Load modules of up to 9 kg hang under our drone on a quick-change carrier. One person must be able to hang it up and then tighten it by hand.

Datum: centre of the module's mounting face; z up, nose toward −y. The module takes four M4 threads on a 100 mm square. The carrier hangs on four M4 thumb screws, level and pointing outward, at y = ±78, z = 25.5, in blocks whose outer faces are at x = ±86. They can be loosened but stay in. The frame's underside is at z = 33.5.

For y within ±22, leg sockets and their screws fill the space beyond x = ±70 at the mounting face, and beyond ±45 close to the frame. A socket for the module's cable points down at x = 0, y = 61.

Load: 88 N at rest, 177 N at 2 g. Outdoors, in rain. 40 a year.

The carrier should hang before it is tight, so each corner has an ear with a slot open toward the nose. It slides forward on to the loosened screws and drops 1.5 mm into a seat. The ears end 6 mm above the screws, which leaves 0.5 mm to the frame when the carrier is lifted out.

It is one laser-cut 2 mm sheet with four bends. The inside radius of 8 mm stretches the outer skin by 1 / 9 = 11%. 6061-T6 stands that across the grain; 7075 would be near cracking.

The floor is 124 mm wide, to pass between the leg sockets, and widens only at the ears. Windows save mass, and one lets the cable through. The bars beside them take 44 N × 37 mm at each corner on 28 mm of width: 87 MPa at 2 g, against 240 MPa yield.

Holes of 5.4 mm take M4 clinch nuts, since 2 mm is thin for a thread.

The part in build123d (millimetres):

```python
"""Payload cradle. The load module's carrier. Its four ears hook over the loosened thumb screws, so it hangs by itself while they are tightened."""

from build123d import *

ARM_Z = 490
CORNERS = ((-1, -1), (1, -1), (-1, 1), (1, 1))
M4_CLEAR = 4.5
PLATE_T, PLATE_GAP = 1.5, 30
LOWER_Z = ARM_Z - PLATE_GAP / 2 - PLATE_T
BLOCK_H = 10
CRADLE_BLOCK_H = 13
LATCH_X, LATCH_Y = 86, 78
CRADLE_Z, CRADLE_T, CRADLE_BEND, CRADLE_HALF, CRADLE_EAR, CRADLE_R, CRADLE_PLAY = 440, 2, 8, 62, 28, 5, 0.25
HOOK_SEAT, HOOK_OVER = 1.5, 6  # an ear drops so far on to its screw, and ends so far above it
HOOK_Z = LOWER_Z - CRADLE_BLOCK_H + BLOCK_H / 2
CRADLE_WINDOWS = ((0, 0, 80, 76), (0, 62, 72, 26), (0, -62, 72, 26))
PAYLOAD_PITCH, PAYLOAD_NUT_D = 100, 5.4  # payload face: four M4 on a 100 square
PAYLOAD_XY = [(sx * PAYLOAD_PITCH / 2, sy * PAYLOAD_PITCH / 2) for sx, sy in CORNERS]


def hook_slot():
    """Open toward the nose, with a seat above its closed end. The origin is the screw; x runs aft, y up."""
    with BuildSketch() as slot:
        with Locations((-CRADLE_EAR / 4, -HOOK_SEAT)):
            SlotCenterToCenter(CRADLE_EAR / 2, M4_CLEAR)
        with Locations((0, -HOOK_SEAT / 2)):
            SlotCenterToCenter(HOOK_SEAT, M4_CLEAR, rotation=90)
        with Locations((-CRADLE_EAR / 2, -HOOK_SEAT)):
            RegularPolygon(M4_CLEAR / 2 + 1, 4)
    return slot.sketch


hook, inside, slot = HOOK_Z - CRADLE_Z, LATCH_X + CRADLE_PLAY, hook_slot()
root, rise, y0, y1 = inside - CRADLE_BEND, CRADLE_BEND + CRADLE_T, LATCH_Y - CRADLE_EAR / 2, LATCH_Y + CRADLE_EAR / 2
with BuildPart() as piece:
    with BuildSketch() as flat:
        Rectangle(2 * CRADLE_HALF, 2 * y1)
        with Locations((0, LATCH_Y), (0, -LATCH_Y)):
            Rectangle(2 * root, CRADLE_EAR)
        fillet([v for v in flat.vertices() if abs(abs(v.X) - CRADLE_HALF) < 0.1 and abs(abs(v.Y) - y0) < 0.1], CRADLE_R)
        for x, y, w, length in CRADLE_WINDOWS:
            with Locations((x, y)):
                RectangleRounded(w, length, CRADLE_R, mode=Mode.SUBTRACT)
        with Locations(*PAYLOAD_XY):
            Circle(PAYLOAD_NUT_D / 2, mode=Mode.SUBTRACT)
    extrude(amount=CRADLE_T)
    with BuildSketch(Plane.XZ.offset(-LATCH_Y), Plane.XZ.offset(LATCH_Y)):
        with Locations((root, rise)):
            Circle(rise)
            Circle(CRADLE_BEND, mode=Mode.SUBTRACT)
            Rectangle(2 * rise, 2 * rise, align=(Align.MIN, Align.MAX), mode=Mode.INTERSECT)
        with Locations((inside, rise)):
            Rectangle(CRADLE_T, hook + HOOK_OVER - rise, align=(Align.MIN, Align.MIN))
        mirror(about=Plane.YZ)
    extrude(amount=CRADLE_EAR / 2, both=True)
    fillet(piece.edges().filter_by(Axis.X).group_by(Axis.Z)[-1], CRADLE_R / 2)
    with BuildSketch(Plane.YZ):
        with Locations((LATCH_Y, hook), (-LATCH_Y, hook)):
            add(slot)
    extrude(amount=inside + CRADLE_T, both=True, mode=Mode.SUBTRACT)

result = piece.part
```
